- Base of a small peristaltic pump on the outside of a housing wall, 3.5 mm thick. The gear motor hangs behind that wall.
- Datum: rotor axis, on the wall's outer face; x forward, y up.
- Motor: boss 12 mm; M3 threads at x = 0.75 and -14.75, y = ±13.4. Screws may enter them by 3 mm at most.
- The rotor, 30 mm across, turns 4.5 mm off the wall.
- A tube holder shares the two rear screws.
- A swinging shoe pivots on an M3 screw at (8, -23) and slides on this piece. A fixed 3 mm pin at (18.1, -20.3) ends its swing.
- A latch pivots on an M3 screw at (-8, 22.5).
- Shoe and latch each pull with about 20 N.
- Splashes of dilute acid.
- 800 pieces a year.

Shoe, latch and rotor must keep their places to one another, which a plastic wall cannot promise. One flat aluminium plate sets them all. It is laser cut from 4 mm 6061 and then drilled, tapped and reamed in a jig.

The thickness is bounded from both sides. Four millimetres give each pivot's screw about six turns of M3 thread, ample for 20 N. They also leave 0.5 mm under the rotor.

For that reason the two front motor screws, which lie under the rotor, have countersunk heads. A 10 mm screw passes plate and wall, 7.5 mm together, and enters the motor by 2.5 mm. The rear pair has plain holes, as the tube holder lies on top.

The pin's hole is reamed 0.03 mm under size and holds it by press fit. The outline reaches just past the pivots, with rounded corners. Black anodising protects the face from splashes.

CAD program (build123d, mm):

```python
"""Pump plate."""

import math
from functools import cache
from typing import NamedTuple
from build123d import *

UP = (0, 0, 1)
DOWN = (0, 0, -1)
PITCH = {2: 0.4, 2.5: 0.45, 3: 0.5, 4: 0.7, 5: 0.8, 6: 1}
CLEAR = {2: 2.4, 2.5: 2.9, 3: 3.4, 4: 4.5}
SINK = {2.5: 5.6, 3: 6.72}  # ISO 10642 heads
LEAD_IN = 0.4
DRILL_POINT = 140
REAM_STOCK = 0.2
PIN_D = 3
TIGHT = 0.03  # a dowel's hole is reamed so much under size
GEAR_OFFSET = 7
GEAR_RING = 31
GEAR_BOSS = 12
GEAR_SCREWS = [(-GEAR_OFFSET + GEAR_RING / 2 * math.cos(math.radians(a)), GEAR_RING / 2 * math.sin(math.radians(a))) for a in (60, -60, 120, -120)]
PUMP_PLATE_T = 4
SHOE_PIVOT = (8, -23)
SHOE_BACK = 23
SHOE_TOE = -3
SHOE_YS = (-27.5, 25.5)
SHOE_PIN_R = 10.5
SHOE_PIN_ANGLE = 15
SHOE_STOP = (-8, 22.5)


class Holes(NamedTuple):
    """Like holes: "drill", "flat" (a flat floor), "tap", "ream", "seat" (bored to a shoulder) or "sink" (only the mouth)."""

    kind: str
    d: float
    places: list
    way: tuple
    depth: float = 0
    blind: bool = False
    mouth: float = 0
    angle: float = DRILL_POINT

    @property
    def core(self):
        """The drill's diameter."""
        return {"tap": self.d - PITCH.get(self.d, 0), "ream": round(self.d - REAM_STOCK, 1)}.get(self.kind, self.d)

    @property
    def drilled(self):
        """How deep the drill's full diameter goes."""
        return self.depth + self.blind * {"tap": 2 * PITCH.get(self.d, 0), "ream": 0.6}.get(self.kind, 0)

    @property
    def point(self):
        return self.core / 2 / math.tan(math.radians(self.angle / 2)) * (self.kind not in ("flat", "seat"))


def tapped(d, places, way, depth, blind=False):
    return Holes("tap", d, places, way, depth, blind, d + LEAD_IN)


def reamed(d, places, way, depth, blind=False):
    return Holes("ream", d, places, way, depth, blind, d + 2 * LEAD_IN)


def level(places, z):
    return [(x, y, z) for x, y in places]


def toward(at, angle, far):
    return at[0] + far * math.cos(math.radians(angle)), at[1] + far * math.sin(math.radians(angle))


def facing(at, way, across=None):
    """The place whose z points along way."""
    return Location(Plane(at, x_dir=across, z_dir=way))


def outline(corners, plane=Plane.XY):
    """A sketch through corners (x, y) or (x, y, radius)."""
    area = sum(a[0] * b[1] - a[1] * b[0] for a, b in zip(corners, [*corners[1:], corners[0]]))
    with BuildSketch(plane) as sketch:
        Polygon(*[c[:2] for c in corners][:: 1 if area > 0 else -1], align=None)
        for x, y, radius in (c for c in corners if len(c) == 3):
            fillet(sketch.vertices().sort_by_distance((x, y, 0))[0], radius)
    return sketch.sketch


def turned(corners):
    """A solid of revolution about z through corners (radius, z)."""
    with BuildPart() as part:
        revolve(outline(corners, Plane.XZ), Axis.Z)
    return part.part


def drill(table):
    """Cuts a table of holes into the part being built."""
    for h in table:
        r, mouth = h.d / 2, max(h.mouth, h.d) / 2
        wall = [(0, 0), (mouth, 0), (r, mouth - r), (r, h.depth)]
        if h.blind:
            wall += [(h.core / 2, h.depth), (h.core / 2, h.drilled)]
        wall.append((0, h.drilled + h.point * h.blind))
        cutter = turned([c for c, before in zip(wall, wall[-1:] + wall) if math.dist(c, before) > 1e-6])
        add([facing(at, h.way) * cutter for at in h.places], mode=Mode.SUBTRACT)


def pump_plate_blank():
    low, high = SHOE_YS
    return outline([(-21, -17, 3), (SHOE_TOE, low, 5), (SHOE_BACK, low, 7), (SHOE_BACK, high + 1, 2), (-13, high + 1, 3), (-21, 17, 3)])


SHOE_PIN = toward(SHOE_PIVOT, SHOE_PIN_ANGLE, SHOE_PIN_R)
PUMP_PLATE_HOLES = [
    Holes("drill", GEAR_BOSS + 0.3, [(0, 0, 0)], UP, PUMP_PLATE_T, mouth=GEAR_BOSS + 1),
    Holes("drill", CLEAR[3], level(GEAR_SCREWS[:2], PUMP_PLATE_T), DOWN, PUMP_PLATE_T, mouth=SINK[3]),
    Holes("drill", CLEAR[3], level(GEAR_SCREWS[2:], PUMP_PLATE_T), DOWN, PUMP_PLATE_T),
    tapped(3, level([SHOE_STOP, SHOE_PIVOT], PUMP_PLATE_T), DOWN, PUMP_PLATE_T),
    reamed(PIN_D - TIGHT, [(*SHOE_PIN, PUMP_PLATE_T)], DOWN, PUMP_PLATE_T),
]


@cache
def make_pump_plate():
    with BuildPart() as plate:
        extrude(pump_plate_blank(), PUMP_PLATE_T, dir=UP)
        drill(PUMP_PLATE_HOLES)
    return plate.part


result = make_pump_plate()
```
